Double doors on a street-side kiosk are held by one swing bar, which falls across both leaves and is padlocked. The second leaf needs a piece that the bar can work against.

Measured out from the leaf's face, and up from the middle of the lowered bar:
- The bar is 50 mm high and 8 mm thick, and lies between 10.5 and 18.5 mm out.
- It comes down from above and must push a leaf that stands slightly open onto its seal.
- Wind suction presses the shut leaf against the bar with about 0.6 kN.
- The leaf hangs on 30 mm upright pins. It must not lift off them while the bar is locked.
- The leaf is 2 mm steel and painted; nothing may be removable from outside.
- 480 a year.

One flat profile does all three jobs, so I cut it by laser from 6 mm mild steel and weld it on edge to the leaf. There is nothing to bend or unscrew.

- **Drawing in.** The front edge starts 0.5 mm from the leaf, 30 mm above the bar's middle, and rises to 10 mm over the next 35 mm. That is about 15 degrees, shallow enough for the falling bar to wedge the leaf home.
- **Holding.** Below the slope the edge runs straight at 10 mm, so the lowered bar passes with 0.5 mm to spare and then stops the leaf in a wind.
- **Anti-lift.** A toe reaches 19 mm out, the full depth of the bar, 1 mm below its lower edge. Lifting the leaf brings the toe against the bar long before the 30 mm pins are clear.

The toe is 12 mm high, and the straight back gives 68 mm of weld length.

The part in OpenSCAD (millimetres):

```openscad
// Latch ramp. On the right leaf, which the falling bar presses home. Its toe lies under the bar, so that neither leaf lifts off while that is padlocked.
// x runs out from the leaf, y is the height over the bar's middle.

$fn = 96;

latch_w = 50;
pad_h = 10;
ramp_l = 35;
ramp_t = 6;
ramp_toe = 12;
rod_shoulder = 9;

out = pad_h + rod_shoulder;
under = -latch_w / 2 - 1;

linear_extrude(height = ramp_t, center = true)
    polygon([
        [0, under - ramp_toe],
        [out, under - ramp_toe],
        [out, under],
        [pad_h, under],
        [pad_h, -5],
        [0.5, ramp_l - 5],
        [0, ramp_l - 5]
    ]);
```
